This shaft drives two discs in opposite orbits of 1.1 mm inside a robot reducer, at up to 1,720 rpm. z 0 is midway between the discs.

- Each disc has sixteen rollers, 12 × 12, in an 84 bore. With their cages they occupy z 1 to 15 and −1 to −15 and run straight on the shaft. Peak load 34 kN per disc, in opposite directions. Roller play 0.004.
- Taper bearings with 40 mm bores sit from 19.5 to 34.5 on both sides, on washers that rest against the shaft at ±15. Their inner rings are pressed on.
- The input hub seats at z 39.5 with a 19.99 pilot, 4 long, and eight M5 screws on a 30 circle, reaching in 10.5 mm. Torque 56 N m peak.
- A cap closes the housing below z −38.5.
- 4,000 a year.

Rollers running on the shaft need a hard skin, while the threads and core are better tough. That points to 16MnCr5: turned from bar, seats case-hardened, then seats and journals ground in one holding.

Each seat is 59.996 across, which is the 84 bore less two rollers and 0.004 of play. The seats are 14 wide and offset 1.1 mm to opposite sides. Between them stands a 2 mm rib, 68 across, that keeps the two roller sets apart. A half-round undercut at its foot lets the rollers' ends bear flat on it.

The journals are 40.02 for the press, and the seats' outer ends form the shoulders for the washers. The hub's pilot bore is 20, 6 deep, and continues as an 18 mm hole through the shaft. The M5 threads are 12.5 deep and fit between that bore and the journal, with 2.5 mm of wall on either side.

The model, in OpenSCAD:

```openscad
// Eccentric shaft. Here z 0 is its lower end, 37.5 below the middle between the discs; the hub's end is up.

$fn = 180;
eps = 0.01;

LEAD = 0.5;  // chamfer on pilots, bores and handled edges
BREAK = 0.3;  // chamfer on small edges and hole mouths
ROOT_R = 0.5;  // radius in the corners of hardened and moulded pieces
M5_D = 5;
M5_PITCH = 0.8;
M5_CORE = 4.2;  // tap drill
ECCENTRIC_PLAY = 0.004;
THROW = 1.1;
DISC_T = 13.9;
DISC_PLAY = 0.1;
SPACER_T = 2;
STACK_H = 2 * (DISC_T + DISC_PLAY) + SPACER_T;
BEARING_D = 40;
JOURNAL_D = BEARING_D + 0.02;
SHAFT_L = 77;
SHAFT_TAIL = 22.5;
SHAFT_HOLLOW_D = 18;
SHAFT_BORE = 20;
SHAFT_BORE_DEPTH = 6;
ECCENTRIC_D = 60;
RIB_D = 68;
SEAT_D = ECCENTRIC_D - ECCENTRIC_PLAY;
ECCENTRIC_W = (STACK_H - SPACER_T) / 2;
HUB_CIRCLE = 30;
HUB_SCREWS = 8;
SHAFT_THREAD_L = 12.5;

rib = SHAFT_TAIL + ECCENTRIC_W;
pilot_floor = SHAFT_L - SHAFT_BORE_DEPTH;

// Points on an arc about (x, z), from one angle to another.
function arc(x, z, r, from, to, steps = 12) =
    [for (k = [0 : steps])
        let (a = from + (to - from) * k / steps)
        [x + r * cos(a), z + r * sin(a)]];

// A blind tapped hole is drilled three pitches deeper than its thread.
function drilled_depth(pitch, length) = length + 3 * pitch;

// A blind tapped hole with a broken mouth, down from z = 0.
module tapped(d, pitch, core, length) {
    floor_z = -drilled_depth(pitch, length);
    rotate_extrude()
        polygon([
            [0, eps], [d / 2 + BREAK + eps, eps], [d / 2, -BREAK], [d / 2, -length],
            [core / 2, -length], [core / 2, floor_z], [0, floor_z]
        ]);
}

// A seat that runs up from the rib's face at z = 0. Its half-round undercut lets the rollers' ends bear flat on the rib.
module roller_seat() {
    r = SEAT_D / 2;
    rotate_extrude()
        polygon(concat(
            [[0, -eps], [r, -eps]],
            arc(r, ROOT_R, ROOT_R, 270, 90, 24),
            [[r, ECCENTRIC_W - LEAD], [r - LEAD, ECCENTRIC_W], [0, ECCENTRIC_W]]
        ));
}

// The journals, with root fillets against the seats, the rib and the pilot bore.
module journals() {
    r = JOURNAL_D / 2;
    bore_r = SHAFT_BORE / 2;
    seats_top = SHAFT_TAIL + STACK_H;
    rotate_extrude()
        polygon(concat(
            [[0, 0], [r - LEAD, 0], [r, LEAD]],
            arc(r + ROOT_R, SHAFT_TAIL - ROOT_R, ROOT_R, 180, 90),
            [[r + ROOT_R, rib], [RIB_D / 2, rib],
             [RIB_D / 2, rib + SPACER_T], [r + ROOT_R, rib + SPACER_T]],
            arc(r + ROOT_R, seats_top + ROOT_R, ROOT_R, 270, 180),
            [[r, SHAFT_L - LEAD], [r - LEAD, SHAFT_L],
             [bore_r + LEAD, SHAFT_L], [bore_r, SHAFT_L - LEAD],
             [bore_r, pilot_floor], [0, pilot_floor]]
        ));
}

difference() {
    union() {
        journals();
        translate([THROW, 0, rib])
            mirror([0, 0, 1])
                roller_seat();
        translate([-THROW, 0, rib + SPACER_T])
            roller_seat();
    }
    translate([0, 0, -eps])
        cylinder(d = SHAFT_HOLLOW_D, h = pilot_floor + 2 * eps);
    for (k = [0 : HUB_SCREWS - 1])
        rotate([0, 0, (k + 0.5) * 360 / HUB_SCREWS])
            translate([HUB_CIRCLE / 2, 0, SHAFT_L])
                tapped(M5_D, M5_PITCH, M5_CORE, SHAFT_THREAD_L);
}
```
